Needed, 20 a year: the rear bulkhead of a small portable drive unit for an assistive glove.

- It closes the end of a case whose inside is 76 mm wide and 98 mm high.
- Four panels, each 3 mm thick, meet round it and are fixed to its edges, so that each can be taken off alone. Measured from the middle of the lower edge, the fixings lie at x = ±22 in the top and bottom edges and at heights of 15 and 83 mm in both sides.
- A 0.4 kg battery leans on its inner face through a foam pad of 20 x 40 mm.
- The panels come off for service, so the fixings are undone many times.
- The user should be able to see inside.
- Indoor use; the unit may be knocked on furniture.

Each panel must come off alone, so the screws go into the plate's edges. That decides both thickness and material. An M3 thread in a 6 mm edge has 1.5 mm of plastic on each side. Acrylic would be clear too, but tends to crack round a thread in its edge; polycarbonate is tougher and also stands knocks.

The outline is milled to 76 x 98 mm, because the panels locate on it and set the case square. The eight holes are drilled 12 mm deep and tapped for 10 mm. An M3 x 12 screw through a 3 mm panel then holds by 9 mm of thread, which suits plastic that is opened often.

The faces stay plain. The foam pad sticks to the inner one and spreads the battery's push, so nothing has to be cut there.

The model, in FreeCAD:

```python
"""Rear plate."""

import FreeCAD as App
import Part
from FreeCAD import Vector

INNER_WIDTH = 76
INNER_HEIGHT = 98
BULKHEAD_T = 6
EDGE_SCREW_X, EDGE_SCREW_Z, EDGE_THREAD, EDGE_DRILL = (-22, 22), (15, 83), 10, 12
M3_CORE = 2.5
EDGE_HOLES = [*[((side * INNER_WIDTH / 2, z), (-side, 0)) for side in (-1, 1) for z in EDGE_SCREW_Z], *[((x, z), (0, way)) for z, way in ((0, 1), (INNER_HEIGHT, -1)) for x in EDGE_SCREW_X]]

plate = Part.makeBox(INNER_WIDTH, INNER_HEIGHT, BULKHEAD_T, Vector(-INNER_WIDTH / 2, 0, 0))
for at, way in EDGE_HOLES:
    start, direction = Vector(*at, BULKHEAD_T / 2), Vector(*way, 0)
    plate = plate.cut(Part.makeCylinder(1.5, EDGE_THREAD, start, direction))  # M3
    plate = plate.cut(Part.makeCylinder(M3_CORE / 2, EDGE_DRILL, start, direction))

result = plate
Part.show(result)
```
